This part carries a 36 g satellite antenna with a compass above the deck of a spraying drone, clear of the fields round the power leads.

It stands between two feet, one on the deck and one under the antenna. Heights are from the lower foot's floor.

- The upper foot's floor faces down at 108 mm.
- Both feet have a 6.15 mm bore, 14 mm deep.
- An M3 set screw enters each foot from the same side, at 8 mm and 100 mm.
- The screws must fix the antenna's heading as well as hold it.
- If it catches on something, 50 N may act sideways at 120 mm. It mustn't stay bent.
- It mustn't disturb the compass.
- 200 a year, used outdoors.

The snag load settles the material. At the lower foot's mouth, 14 mm up, the moment is 50 N × 106 mm = 5.3 N m. A solid 6 mm rod has a section modulus of 21.2 mm³, so it sees 250 MPa. That is about the yield of 6061-T6, but only half that of 7075-T6. A hard steel would hold too, but could pull the compass off.

I keep the rod solid, since a set screw would dent a thin tube. It is sawn to 108 mm and rests on both floors.

Two flats are then milled on the same side, centred at 8 and 100 mm. Each is 0.5 mm deep and 4 mm long. The set screws seat on them, so the heading is fixed without adjustment and the antenna can't turn. Both flats lie inside the feet, 4 mm from the mouths, away from the section that bends most.

CAD program (build123d, mm):

```python
"""Mast."""

from build123d import *

MAST_D = 6
MAST_L = 108
MAST_FLAT = 0.5
MAST_FLAT_L = 4
FOOT_FLOOR = 4
FOOT_GRUB = 12
UP = (Align.CENTER, Align.CENTER, Align.MIN)
CUT = Mode.SUBTRACT
MAST_FLATS = (FOOT_GRUB - FOOT_FLOOR, MAST_L - FOOT_GRUB + FOOT_FLOOR)

with BuildPart() as mast:
    Cylinder(MAST_D / 2, MAST_L, align=UP)
    with Locations(*[(0, MAST_D / 2 - MAST_FLAT, z) for z in MAST_FLATS]):  # the grub screws' flats set the compass's heading
        Box(MAST_D, MAST_D, MAST_FLAT_L, align=(Align.CENTER, Align.MIN, Align.CENTER), mode=CUT)

result = mast.part
```
